- Joins a compass card to its magnet and carries both on a fixed steel point, in oil.
- Datum: the card's top face, on its axis, z up.
- Card: 1 mm thick, with a Ø3.65 hole. Under it lies a 0.4 mm steel magnet strip with the same hole, in an eye Ø7.8.
- Point: tip at z = 1.8, 0.1 mm radius, 30° a side at first, then widening to Ø1.2 at 2 mm below the tip.
- The dial tilts 10° each way. The steel point may touch only at its tip.
- Capsule cover at z = 3.55. Turned upside down the dial must not come off the point, even when heat lifts the cover by another 0.5 mm.
- A plastic post, Ø3.4, ends at z = −2.35.
- Make 200,000 a year.

Card and magnet have to be clamped together for good, in a piece small enough to head cold from wire. Brass C260 heads well, and its tail can be staked over. Nickel plating covers what shows.

A flange Ø6.6 × 0.6 lies on the card. The stem is Ø3.6 through both holes, and the tail, staked to Ø4.4 × 0.35, grips the magnet.

The seat is a 0.3 mm radius at z = 1.8, rounder than the tip, so they meet in a spot. It opens at 45° a side, which clears the point's 30° with 10° of tilt, into a Ø2.5 bore that clears the shank. With the seat above the card, the dial's weight hangs below its support and levels it.

The dome ends at z = 2.8, 0.75 under the cover. The point reaches 3.55 mm into the hub, so even with 0.5 more lift the dial cannot leave it. There is no jewel; the brass will bed in a little.

CAD program (OpenSCAD, mm):

```openscad
// Hub. Its flange lies on the card at z = 0; the tail is staked over the magnet.
// The seat is rounder than the pivot's tip, so they meet in a point.

$fn = 96;

PIVOT_Z1 = 17.15;
CARD_T = 1;
CARD_Z = 14.35;
MAGNET_T = 0.4;
HUB_FLANGE_D = 6.6;
HUB_FLANGE_T = 0.6;
DOME_D = 4.8;
HUB_H = 2.8;
HUB_D = 3.6;
HUB_BORE_D = 2.5;
HUB_TAIL_D = 4.4;
HUB_TAIL_H = 0.35;
HUB_SEAT_R = 0.3;
HUB_GRIP = CARD_T + MAGNET_T;
HUB_APEX = PIVOT_Z1 - CARD_Z - CARD_T;
HUB_CONE_Z = HUB_APEX + (sqrt(2) - 1) * HUB_SEAT_R - HUB_BORE_D / 2;
HUB_FLANGE = [
    [HUB_D / 2, 0],
    [HUB_FLANGE_D / 2, 0],
    [HUB_FLANGE_D / 2, HUB_FLANGE_T - 0.2],
    [HUB_FLANGE_D / 2 - 0.2, HUB_FLANGE_T]
];

end = -HUB_GRIP - HUB_TAIL_H;
seat_z = HUB_APEX - HUB_SEAT_R;

// The dome is level at its top, with its centre on the axis
dome_h = HUB_H - HUB_FLANGE_T;
dome_r = (pow(DOME_D / 2, 2) + pow(dome_h, 2)) / (2 * dome_h);
dome_a = atan2(dome_h, DOME_D / 2);

// Points of an arc centred on the axis at height z, from angle a0 to a1
function arc(r, z, a0, a1) =
    let (n = ceil($fn * abs(a1 - a0) / 360))
    [for (i = [0:n]) let (a = a0 + (a1 - a0) * i / n) [r * cos(a), z + r * sin(a)]];

rotate_extrude()
    polygon(concat(
        arc(HUB_SEAT_R, seat_z, 90, 45),
        [
            [HUB_BORE_D / 2, HUB_CONE_Z],
            [HUB_BORE_D / 2, end],
            [HUB_TAIL_D / 2, end],
            [HUB_TAIL_D / 2, -HUB_GRIP],
            [HUB_D / 2, -HUB_GRIP]
        ],
        HUB_FLANGE,
        arc(dome_r, HUB_H - dome_r, 90 - 2 * dome_a, 90)
    ));
```
